Two M23 angle connectors, one for power and one for signals, must stand on top of a motor housing, with their plugs pointing forward. This piece carries them and gives their leads room to bend. Origin: the middle of the piece's underside, 0.8 mm above the housing, x along the shaft toward the rear, y across, z up.

The flat seat runs from x = -29 to 27 and y = -38.5 to 38.5. It has M4 threads at (±20, ±30.5) and a 38 x 44 opening in the middle for the leads. A 1 mm rubber gasket lies between and should be squeezed to 0.8. Each M4 thread is ringed by a bare spot face, 7 mm across and 0.3 deep, through which the piece must be earthed, as the rest is painted.

The connectors have 25 mm square feet with M2.5 screws 19.8 apart and an O-ring each. Their elbows are 22 wide. The feet may stand up to 30 mm high. Yearly need: 3,000.

The piece is a box open below, with many bosses, so it is die-cast in A380 with 2 degrees of draft; walls are 3 mm and the top is 4.

- The feet stand on a diagonal, 27 mm apart along the shaft and 28 across. The rear connector's plug then passes beside the front elbow, with 17 mm from its axis to that elbow's side.
- A height of 19 mm gives the leads room to bend, and stays well below 30.
- Four round pads, 6.8 mm across and 1.1 high, pass through the gasket. They bottom on the bare spot faces when the gasket is at 0.8, so they set the squeeze and carry the earth. Their ends must stay free of paint.
- The M4 heads sit in sinks 12 mm deep, out of the way of the feet.
- Bosses under the top give the M2.5 screws 6.5 mm of thread without breaking through.
- Two 17.5 mm holes take grommets for the leads.
- The top is milled flat for the connectors' O-rings. It stays bare too, as it earths their feet.

The part in CadQuery (millimetres):

```python
"""Connector base."""

import math
import cadquery as cq

STOCK = 0.5  # on the machined faces of castings
CORE_DRAFT = 2
CLEAR = {2: 2.4, 2.5: 2.9, 3: 3.4, 4: 4.5, 5: 5.5, 6: 6.6, 8: 9}  # clearance holes
PITCH = {2: 0.4, 2.5: 0.45, 3: 0.5, 4: 0.7, 5: 0.8, 6: 1, 8: 1.25, 12: 1.75}
CORNERS = [(1, 1), (-1, 1), (-1, -1), (1, -1)]
BASE_L = 53
BASE_W = 74
BASE_H = 19
BASE_R = 2.5
BASE_EDGE_R = 1.5
BASE_WALL, BASE_TOP = 3, 4
BASE_SCREW_AT, BASE_SINK_D, BASE_SEAT_Z, BASE_BOSS_D = (20, 30.5), 8, 7, 13
BASE_PAD_D = 6.8
PAD_SINK = 0.3
LEAD_HOLE_D = 17.5
GASKET_SET = 0.8
BASE_PAD_H = GASKET_SET + PAD_SINK
CONNECTOR_OFFSET = (13.5, 14)  # power connector at -x and +y, signal connector at +x and -y
FOOT_HOLES = 19.8
FOOT_THREAD_L, FOOT_DRILL_L, FOOT_BOSS_D, FOOT_BOSS_H = 6.5, 7.5, 6, 5


def level(z):
    """A horizontal workplane at that height."""
    return cq.Workplane("XY", origin=(0, 0, z))


def tapped_holes(z, points, d, thread, drilled):
    """Blind tapped holes down from that height, with the drill's 140 degree point."""
    r, drill_r = d / 2, (d - PITCH[d]) / 2
    tip = drill_r / math.tan(math.radians(140 / 2))
    hole = (
        cq.Workplane("XZ")
        .polyline([(0, 0), (r, 0), (r, -thread), (drill_r, -thread), (drill_r, -drilled), (0, -drilled - tip)])
        .close()
        .revolve(360, (0, 0, 0), (0, 1, 0))
        .val()
    )
    return level(z).pushPoints(points).eachpoint(lambda loc: hole.moved(loc), True)


BASE_SCREWS = [(BASE_SCREW_AT[0] * a, BASE_SCREW_AT[1] * b) for a, b in CORNERS]
FEET = [(side * CONNECTOR_OFFSET[0], -side * CONNECTOR_OFFSET[1]) for side in (-1, 1)]
FOOT_SCREWS = [(x + FOOT_HOLES / 2 * a, y + FOOT_HOLES / 2 * b) for x, y in FEET for a, b in CORNERS]


def connector_base_casting():
    ceiling, top = BASE_H - BASE_TOP, BASE_H + STOCK
    outline = cq.Sketch().rect(BASE_L, BASE_W).vertices().fillet(BASE_R).reset()
    casting = (
        level(-STOCK)
        .placeSketch(outline)
        .extrude(top + STOCK, taper=CORE_DRAFT)
        .faces(">Z")
        .edges()
        .fillet(BASE_EDGE_R)
    )
    room_outline = (
        cq.Sketch()
        .rect(BASE_L - 2 * BASE_WALL, BASE_W - 2 * BASE_WALL)
        .push(BASE_SCREWS)
        .circle(BASE_BOSS_D / 2, mode="s")
        .reset()
        .clean()
        .vertices()
        .fillet(1.5)
        .reset()
    )
    room = (
        level(-STOCK)
        .placeSketch(room_outline)
        .extrude(ceiling + STOCK, taper=CORE_DRAFT)
        .faces(">Z")
        .edges()
        .fillet(0.8)
    )
    # bosses of the connector screws
    boss_outline = (
        cq.Sketch()
        .push(FOOT_SCREWS)
        .circle(FOOT_BOSS_D / 2 + 0.3)
        .reset()
        .rect(BASE_L - 2 * BASE_WALL + 2, BASE_W, mode="i")
        .clean()
    )
    bosses = level(ceiling + 1).placeSketch(boss_outline).extrude(-FOOT_BOSS_H - 1, taper=CORE_DRAFT + 1)
    sinks = (
        level(top)
        .pushPoints(BASE_SCREWS)
        .circle(BASE_SINK_D / 2 + 0.2)
        .extrude(BASE_SEAT_Z - top, taper=CORE_DRAFT + 0.5)
    )
    return casting.cut(room).union(bosses).cut(sinks)


machined = cq.Workplane("XY").box(2 * BASE_L, 2 * BASE_W, BASE_H, centered=(True, True, False))
pads = level(0).pushPoints(BASE_SCREWS).circle(BASE_PAD_D / 2).extrude(-BASE_PAD_H)
screw_holes = (
    level(BASE_SEAT_Z).pushPoints(BASE_SCREWS).circle(CLEAR[4] / 2).extrude(-(BASE_SEAT_Z + BASE_PAD_H))
)
lead_holes = level(BASE_H).pushPoints(FEET).circle(LEAD_HOLE_D / 2).extrude(-BASE_TOP)

base = (
    connector_base_casting()
    .intersect(machined)
    .union(pads)
    .cut(screw_holes)
    .cut(lead_holes)
    .cut(tapped_holes(BASE_H, FOOT_SCREWS, 2.5, FOOT_THREAD_L, FOOT_DRILL_L))
)

result = base
```
